A robot's suction tool reaches into deep totes. Its middle piece carries the cup's holder at the lower end and leads the vacuum up to the robot.

- Both neighbours have the same boss, and their shoulders face each other 162 mm apart. From the shoulder: a land 38.3 mm across and 7 mm long, with a 1.5 mm O-ring in a groove 36 mm across at its root, centred at 3.5 mm; then an M36 × 1.5 male thread from 10 to 20 mm.
- Vacuum of -0.6 bar; no leak through joints or wall.
- Side load 45 N at the cup, 120 mm beyond the lower end.
- Under 55 mm across, to pass between goods.
- Dealers undo it with a pin spanner for 45 to 50 mm, with a 5 mm pin.
- It rubs on cartons all day.
- 4,000 a year.

The stem is itself the air duct: a 6061-T6 tube, bored and threaded at both ends, and anodised against rubbing.

It is 45 mm across, which suits the spanner and the tote. At the upper end the side load makes 45 × 0.282 = 12.7 N m. The weakest section there, 45 over 38.4 mm, sees only 3 MPa, so threads and seals set the sizes.

Each mouth is bored to 38.4 mm for 10 mm, so the O-ring is squeezed from 1.5 to 1.2 mm, a fifth. The thread follows to 23 mm, 3 mm deeper than the boss, so the shoulder seats before the thread ends. Between the mouths the bore is 34 mm, which leaves a 5.5 mm wall.

The spanner's hole sits 30 mm from the upper end, where the wall is full. It is 3 mm deep, and the drill's point goes 1.5 mm further. That leaves 1 mm to the vacuum, so it must not go deeper.

CAD program (OpenSCAD, mm):

```openscad
// Tool stem.

$fn = 96;

EDGE = 0.5;  // lead-in on turned edges
DRILL_POINT = 0.3;  // in diameters
STEM_D = 45;
STEM = 162;
STEM_BORE = 34;
STEM_THREAD = 36;
STEM_SEAL = 38.4;
STEM_SEAL_LENGTH = 7;
STEM_BOSS = 20;
// in stem and cup holder, for a pin spanner DIN 1810 B 45-50
SPANNER_HOLE = 5;
SPANNER_DEPTH = 3;
SPANNER_Z = -30;
SPANNER_ANGLE = 90;

// A place on a round face, with its z pointing outward.
module radial(r, angle, z) {
    rotate([0, 0, angle]) translate([r, 0, z]) rotate([0, 90, 0]) children();
}

function unit(v) = v / norm(v);

// The corner b between a and c, chamfered if it is an outside corner.
function broken_corner(a, b, c, edge) =
    let (
        come = unit(b - a),
        go = unit(c - b),
        size = min(edge, 0.4 * norm(b - a), 0.4 * norm(c - b))
    )
    cross(come, go) > 0 ? [b - come * size, b + go * size] : [b];

// The corners [r, z] of a square-cornered half section, counterclockwise,
// with each outside corner chamfered.
function broken(corners, edge = EDGE) =
    let (n = len(corners))
    [for (k = [0 : n - 1])
        each broken_corner(corners[(k + n - 1) % n], corners[k], corners[(k + 1) % n], edge)];

// A hole into a round face that ends in the drill's point.
module blind_drill(d, depth) {
    rotate_extrude()
        polygon([
            [0, -depth - DRILL_POINT * d],
            [d / 2, -depth],
            [d / 2, 0.2],
            [0, 0.2]
        ]);
}

module stem_section() {
    seal = STEM_SEAL / 2;
    thread = STEM_THREAD / 2;
    core = STEM_BORE / 2;
    deep = STEM_BOSS + 3;
    mouth = [
        [seal, 0],
        [seal, STEM_SEAL_LENGTH + 3],
        [thread, STEM_SEAL_LENGTH + 3],
        [thread, deep],
        [core, deep]
    ];
    polygon(broken([
        [STEM_D / 2, -STEM],
        [STEM_D / 2, 0],
        for (p = mouth) [p[0], -p[1]],
        for (k = [len(mouth) - 1 : -1 : 0]) [mouth[k][0], mouth[k][1] - STEM]
    ]));
}

module stem() {
    difference() {
        rotate_extrude() stem_section();
        radial(STEM_D / 2, SPANNER_ANGLE, SPANNER_Z)
            blind_drill(SPANNER_HOLE, SPANNER_DEPTH);
    }
}

stem();
```
